- Job: the fixed inner length of a drone's folding front arm, from the frame to the fold.
- Datum: the outer face of the frame's clamp, distances positive outward.
- The clamp has a 45.1 mm bore, 50 mm long, and pinches the part. A frame collar with a 45.5 mm bore surrounds it from +1 to +11 mm. An M4 retaining screw enters from above at -25 mm.
- The hinge butts against the part's end at +124 mm. Its spigot, 50 mm long, is turned to suit the part and bonded in, with an M4 screw from above at +116 mm.
- Load: 175 N upward from the rotor, 641 mm from the datum.
- Two 4 mm power leads and a 3 mm signal lead run inside.
- Outdoors, wet with spray chemicals. A district workshop must be able to make a spare.
- 600 a year.

The clamp and the leads call for a round tube of 45 mm outside. I take 6061-T6 aluminium, sawn to length, drilled and anodised black; a workshop can copy that with a saw and a drill. To slide into the clamp's 45.1 mm bore, the anodised tube may measure 45.05 mm across at most. Stock tube can be 0.2 mm over size, so I order it to that limit, and a workshop picks its tube with a calliper before sawing.

Bending is greatest at the clamp's face: 175 N × 641 mm = 112 N m. With a 1.5 mm wall the section modulus is 2,158 mm³, so the stress is 52 MPa against a yield of about 240. The 42 mm bore leaves ample room for the leads.

The tube is 176 mm long: 124 mm outside the clamp, 50 mm in it, and 2 mm past its inner face, so that the whole bore grips.

There are two 4.5 mm holes, 27 mm from the inner end and 8 mm from the outer one. Both go through the upper wall only, because each screw comes from above. Neither lies in the free length: the clamp surrounds one and the bonded spigot backs the other.

The part in build123d (millimetres):

```python
"""Front inner tube. It runs outward along X from its inner end, which lies at -52 mm from the clamp's outer face; Z is up."""

from build123d import *

ARM_KINDS = {"Front": (-55.5, 482, 641), "Side": (13.4, 666, 843), "Rear": (63.5, 583, 779)}
CLEAR = {2.5: 2.9, 3: 3.4, 4: 4.5, 5: 5.5, 6: 6.6}
CLAMP_L = 50
INNER_D = 45
TUBE_WALL = 1.5
TUBE_PAST_ROOT = CLAMP_L + 2
COLLAR_Z = (-35, -17)
FORK_SCREW_Z = -43


def rod(d, start, along, length):
    return Solid.make_cylinder(d / 2, length, Plane(origin=start, z_dir=along))


def tube(d, length, holes):
    """An arm tube along X; holes: diameter, x, the side of the wall."""
    with BuildPart() as part:
        with BuildSketch(Plane.YZ):
            Circle(d / 2)
            Circle(d / 2 - TUBE_WALL, mode=Mode.SUBTRACT)
        extrude(amount=length)
        for size, x, side in holes:
            add(rod(size, (x, 0, 0), side, d), mode=Mode.SUBTRACT)
    return part.part


def inner_tube_plan(kind):
    _, fold, root = ARM_KINDS[kind]
    length = root + TUBE_PAST_ROOT - fold + COLLAR_Z[0]
    holes = [(CLEAR[4], TUBE_PAST_ROOT - CLAMP_L / 2, (0, 0, 1)), (CLEAR[4], length + FORK_SCREW_Z - COLLAR_Z[0], (0, 0, 1))]
    return INNER_D, length, holes


result = tube(*inner_tube_plan('Front'))
```
